The lower left leg of a palm-sized robot carries a wheel motor. Origin: the wheel axis at the motor's mounting face; stations run outward.

- Motor: base 27.5 mm across, 7.5 high; two M3 threads 16 apart, along the leg. Phase wires leave toward the knee.
- Encoder board: M2 screws 11.3 either side of the axis, across the leg; its face at −5.5, its 1.8 mm high sensor facing the shaft's 4 mm magnet.
- Tyre: 37.5 mm diameter, stations 9.5 to 18.5, on a rim that starts at 8; keep fingers and wires off it.
- Knee: 49.5 away, a 4 mm pin in two 4 × 7 × 2 bearings, between fork faces at 6.8 and 13.8.
- Link pin: 3.98 mm, 13 beyond the knee; a shim bears at 13.3. An M2 screw from inside holds the pin.
- Wires: seven of 0.9 mm along the bar's upper edge, held by cable ties 2 mm wide and 0.8 mm thick at 28.5 and 56.2 along; the second passes between fork and link.
- Fold stop: touches 16 along and 10.5 up, at stations 1 to 3, with about 11 N.
- Loads: tyre 8 N, link 35 N.
- Up to 60 °C; 300 yearly.

One piece has to join a motor mount, a wheel guard and two pivots that lie in different planes. Printing it in PA12 powder avoids any joint between them.

The knee end is a bar 10 mm wide and 6 mm thick. At the bearing seats, 8 N × 46 mm = 370 N mm on about 70 mm³ gives 5 MPa, low for this nylon. The seats are reamed to 6.95 mm, one in each face, with a 2 mm web between them.

A strut steps inward from the bar to a 5.5 mm thick motor disc. It wraps the motor's base with 0.25 mm clearance and ends in a 1 mm lip, since a feather edge wouldn't print. Its flat upper side meets the fold stop. A window lets the phase wires through.

The guard runs 0.85 mm outside the tyre. It covers only about 70° of it, on the knee side, which keeps the wires off; fingers can still reach the rest. Carried on over the top, it would run 1.3 mm into the thigh's hub when the leg folds. The floor side has to stay open in any case, so no guard on this leg can keep fingers off the whole tyre, and that need isn't met. The lead engineer must decide whether the wheels may stay open. If so, the robot's instructions must say to switch it off before touching a wheel; the motor's 0.04 N m / 18.75 mm pushes with 2.13 N at most. At the tail a 9 mm deep boss grips the link's pin over 5.5 mm. A bore and a pocket in the disc clear the magnet and the sensor, and inserts take the encoder board's screws.

CAD program (build123d, mm):

```python
"""Left shank. x (u in the comments) runs from the wheel axis to the knee, y up.

z, the station in the comments, counts from the robot's middle: the motor's mounting face, station 0 in the brief, is at z = 29.
"""

import math
from build123d import *

M2_CLEAR = 2.2
M2_SUNK = 4.6
M3_CLEAR = 3.4
INSERT_D = 3
LEAD_IN = 0.3
KNEE_PRESS = 0.05
PIN_PRESS = 0.05
SHANK_L = 49.5
TAIL_L = 13
LINK_X = 42.8
LINK_T = 2
PIN_BEARING = (4, 7, 2)  # MR74, in the link's eyes and in the knee
SHIM = (4, 6, 0.5)
SHIM_X = LINK_X - SHIM[2]
PIN_L = 8.6
PIN_PLAY = 0.02
PIN_SEAT_X, PIN_SEAT_D = LINK_X + LINK_T - PIN_L - 0.7, PIN_BEARING[0] - PIN_PLAY - PIN_PRESS  # floor and size of the pin's bore
BAR_IN_X, BAR_OUT_X, BAR_W, TAIL_IN_X = 36.3, SHIM_X, 10, 33.3
PANEL_FROM, PANEL_TO, PANEL_W, PANEL_DEPTH = 25, 43.5, 6.4, 1.2
ENCODER_X, MOTOR_X, DISC_CONE_X, DISC_FACE_D, DISC_BORE = 23.5, 29, 27.5, 23.4, 8
FOOT_LOW, FOOT_HIGH, GUARD_R, GUARD_T, GUARD_X, GUARD_EDGE = -12.5, 10.5, 22, 2.4, 46.5, 1
STRUT = [(ENCODER_X, 3, 6.5, 11.5), (28, 0, 13, 16.6), (BAR_IN_X, 0, 22.6, 26)]  # station, narrowing, u at the side and at the ridge
CRADLE_PLAY, CRADLE_LIP = 0.5, 1  # the strut's hollow round the motor's base ends in a blunt lip
WINDOW_W, WINDOW_IN_X, WINDOW_OUT_X = (-4, 7), 30.5, 35.4
TIE_W = 2
TIE_T = 0.8
TIE_TAIL_U = 56.2
MOTOR_D = 27.5
MOTOR_HOLES = [(-8, 0), (8, 0), (0, -9.5), (0, 9.5)]  # M3, pairs 16 and 19 apart
MOTOR_SEAT_X, MOTOR_HEAD_D = 26.5, 6
ENCODER_EAR = 11.3
ENCODER_BOSS_D = 5.6
ENCODER_EARS = [(0, -ENCODER_EAR), (0, ENCODER_EAR)]
UP = (Align.CENTER, Align.CENTER, Align.MIN)
DOWN = (Align.CENTER, Align.CENTER, Align.MAX)


def drill_z(places, d, z0, z1):
    """Bores along z, cut from the part that is being built."""
    with Locations(*[(x, y, z0) for x, y in places]):
        Cylinder(d / 2, z1 - z0, align=UP, mode=Mode.SUBTRACT)


def lead_in(at, d, z, way):
    """A chamfer at the mouth of a bore that opens toward way along z."""
    with Locations(Location((*at, z), (0 if way > 0 else 180, 0, 0))):
        Cone(d / 2 - LEAD_IN, d / 2 + LEAD_IN, 2 * LEAD_IN, align=DOWN, mode=Mode.SUBTRACT)


knee, tail = (SHANK_L, 0), (SHANK_L + TAIL_L, 0)
half = BAR_W / 2
cradle = (MOTOR_D + CRADLE_PLAY) / 2
lip_u = math.sqrt(cradle**2 - (FOOT_LOW + CRADLE_LIP) ** 2)
with BuildPart() as shank:
    for x, less, side, ridge in STRUT:  # strut from the motor disc to the mudguard
        with BuildSketch(Plane.XY.offset(x)):
            Polygon((4, FOOT_LOW + less), (side, FOOT_LOW + less), (ridge, -half), (ridge, half), (side, FOOT_HIGH - less), (4, FOOT_HIGH - less), align=None)
    loft(ruled=True)
    with BuildSketch(Plane.XY.offset(ENCODER_X)):
        Circle(GUARD_R)
        Rectangle(SHANK_L * 2, BAR_W)
    extrude(amount=BAR_IN_X - ENCODER_X, mode=Mode.INTERSECT)
    with BuildSketch(Plane.XZ):  # mudguard
        Polygon((GUARD_R - GUARD_T, BAR_IN_X), (GUARD_R, BAR_IN_X), (GUARD_R, GUARD_X - GUARD_EDGE), (GUARD_R - GUARD_EDGE, GUARD_X), (GUARD_R - GUARD_T, GUARD_X), align=None)
    revolve(axis=Axis.Z)
    with Locations((0, FOOT_LOW, 0)):
        Box(SHANK_L, FOOT_HIGH - FOOT_LOW, GUARD_X, align=Align.MIN, mode=Mode.INTERSECT)
    with BuildSketch(Plane.XY.offset(BAR_IN_X)):  # bar and tail
        SlotCenterPoint((tail[0] / 2, 0), tail, BAR_W)
        Circle(GUARD_R - 1, mode=Mode.SUBTRACT)
    extrude(amount=BAR_OUT_X - BAR_IN_X)
    with Locations((*tail, TAIL_IN_X)):
        Cylinder(half, BAR_IN_X - TAIL_IN_X, align=UP)
    with BuildSketch(Plane.XY.offset(MOTOR_X)):  # cradle round the motor's base
        Circle(cradle)
        Rectangle(2 * lip_u, 2 * cradle)
    extrude(amount=BAR_IN_X - MOTOR_X, mode=Mode.SUBTRACT)
    with BuildSketch(Plane.XZ):  # motor disc
        Polygon((0, ENCODER_X), (DISC_FACE_D / 2, ENCODER_X), (MOTOR_D / 2, DISC_CONE_X), (MOTOR_D / 2, MOTOR_X), (0, MOTOR_X), align=None)
    revolve(axis=Axis.Z)
    with Locations(*[(*ear, ENCODER_X) for ear in ENCODER_EARS]):
        Cylinder(ENCODER_BOSS_D / 2, MOTOR_X - ENCODER_X - 1, align=UP)
    with BuildSketch(Plane.XY.offset(BAR_OUT_X)):  # sunk panel
        with Locations(((PANEL_FROM + PANEL_TO) / 2, 0)):
            RectangleRounded(PANEL_TO - PANEL_FROM, PANEL_W, 1)
    extrude(amount=-PANEL_DEPTH, mode=Mode.SUBTRACT)
    with Locations((TIE_TAIL_U, 0, BAR_IN_X + TIE_T), (TIE_TAIL_U, 0, BAR_OUT_X)):  # the tail's tie lies sunk, clear of fork and link
        Box(TIE_W + 0.2, BAR_W, TIE_T, align=DOWN, mode=Mode.SUBTRACT)
    with Locations((0, WINDOW_W[0], WINDOW_IN_X)):  # way for the phase wires
        Box(STRUT[-1][-1], WINDOW_W[1] - WINDOW_W[0], WINDOW_OUT_X - WINDOW_IN_X, align=Align.MIN, mode=Mode.SUBTRACT)
    drill_z([(0, 0)], DISC_BORE, ENCODER_X, MOTOR_X)
    with BuildSketch(Plane.XY.offset(ENCODER_X)):  # room for the sensor and its capacitors
        RectangleRounded(DISC_BORE - 1, 2 * ENCODER_EAR - 6, 1.5)
    extrude(amount=2, mode=Mode.SUBTRACT)
    drill_z(MOTOR_HOLES[:2], M3_CLEAR, ENCODER_X, MOTOR_X)
    drill_z(MOTOR_HOLES[:2], MOTOR_HEAD_D, ENCODER_X, MOTOR_SEAT_X)
    drill_z(ENCODER_EARS, INSERT_D, ENCODER_X, ENCODER_X + 4)
    drill_z([knee], PIN_BEARING[1] - 1, BAR_IN_X, BAR_OUT_X)
    for x, way in ((BAR_IN_X, -1), (BAR_OUT_X, 1)):  # bearing seats
        drill_z([knee], PIN_BEARING[1] - KNEE_PRESS, *sorted((x, x - way * PIN_BEARING[2])))
        lead_in(knee, PIN_BEARING[1], x, way)
    drill_z([tail], PIN_SEAT_D, PIN_SEAT_X, SHIM_X)
    lead_in(tail, PIN_BEARING[0], SHIM_X, 1)
    with Locations(Location((*tail, TAIL_IN_X), (180, 0, 0))):
        CounterSinkHole(M2_CLEAR / 2, M2_SUNK / 2, BAR_IN_X - TAIL_IN_X, 90)

result = shank.part
```
